- Purpose: joins a robot's forearm tube to the output of its roll actuator.
- Datum: the output's face, z along the forearm.
- Actuator output: 54 mm across, six M3 threads, 7 mm deep, on a 30 mm circle from 0°, and two 4 mm dowels on the same circle at 30° and 210°. The dowels stand 4 mm proud, and their spacing may vary slightly.
- Tube: aluminium, 40 mm outside, 37 mm bore. It has a 4.1 mm hole in its side, 16 mm from its end, for a pin that clocks it, at −y.
- The screws must be reachable with a long key through the tube.
- A 5 mm cable passes along the axis, with a grommet for a 14 mm hole.
- Loads: 48 N m of torque at peak and about 40 N m of bending.
- Dusty surroundings.
- One a year.

Everything but the holes and the slot is round about one axis, so the flange is turned from 6061-T6, then drilled in a jig. The snug dowel hole is reamed and the slot milled, and the flange is anodised.

The tube is glued into a socket 40.1 mm wide and 26 mm deep. Peak torque puts 48 / 0.020 = 2,400 N on π × 40 × 26 = 3,270 mm² of glue, only 0.7 MPa. The depth is there for the bending. The socket's wall is 2 mm, with a thicker collar, 56 mm across, at its root. A 4.1 mm cross hole takes the pin that clocks the tube while the glue sets.

The floor is 6 mm thick, so M3 × 12 screws enter the output by 6 mm. Their heads reach 17.8 mm from the axis and just fit the tube's 18.5 mm bore radius, where the long key finds them.

The dowels carry the torque, 1,600 N each. One has a 4.02 mm hole, the other a radial slot, 4.05 mm wide, which takes up the variation in spacing. The 14 mm bore holds the grommet.

CAD program (OpenSCAD, mm):

```openscad
// Tube flange.

$fn = 96;

ACTUATOR_PCD = 30;
FORE_TUBE_D = 40;
FLANGE_T = 6;
CLEAR_3 = 3.4;
DOWEL_SNUG = 4.02;
DOWEL_GLUED = 4.1;
DOWEL_SLOT = 4.05;
SLOT_TRAVEL = 1;
FLANGE_PIN = 16; // from the tube's end to the pin that clocks it

bore_r = 7;
flange_r = 28;
rim_h = FLANGE_T + 4;
socket_r = FORE_TUBE_D / 2 + 0.05;
sleeve_r = 22;
sleeve_h = FLANGE_T + 26;
lead_in = 0.4;
eps = 0.01;

// A hole up through the flange, on the actuator's bolt circle
module flange_hole(angle, d, travel = 0) {
    rotate([0, 0, angle])
        translate([ACTUATOR_PCD / 2, 0, -eps])
            linear_extrude(FLANGE_T + 2 * eps)
                hull()
                    for (x = [-travel / 2, travel / 2])
                        translate([x, 0]) circle(d = d);
}

// The turned body, with every square outside corner chamfered
module body() {
    rotate_extrude()
        polygon([
            [bore_r, lead_in],
            [bore_r + lead_in, 0],
            [flange_r - lead_in, 0],
            [flange_r, lead_in],
            [flange_r, rim_h - lead_in],
            [flange_r - lead_in, rim_h],
            [sleeve_r, rim_h],
            [sleeve_r, sleeve_h - lead_in],
            [sleeve_r - lead_in, sleeve_h],
            [socket_r + lead_in, sleeve_h],
            [socket_r, sleeve_h - lead_in],
            [socket_r, FLANGE_T],
            [bore_r + lead_in, FLANGE_T],
            [bore_r, FLANGE_T - lead_in]
        ]);
}

difference() {
    body();

    // Actuator screws
    for (k = [0:5])
        flange_hole(60 * k, CLEAR_3);

    // Actuator dowels: one snug, one in a radial slot
    flange_hole(30, DOWEL_SNUG);
    flange_hole(210, DOWEL_SLOT, SLOT_TRAVEL);

    // Clocking pin
    translate([0, -sleeve_r - eps, FLANGE_T + FLANGE_PIN])
        rotate([-90, 0, 0])
            cylinder(d = DOWEL_GLUED, h = 10 + eps);
}
```
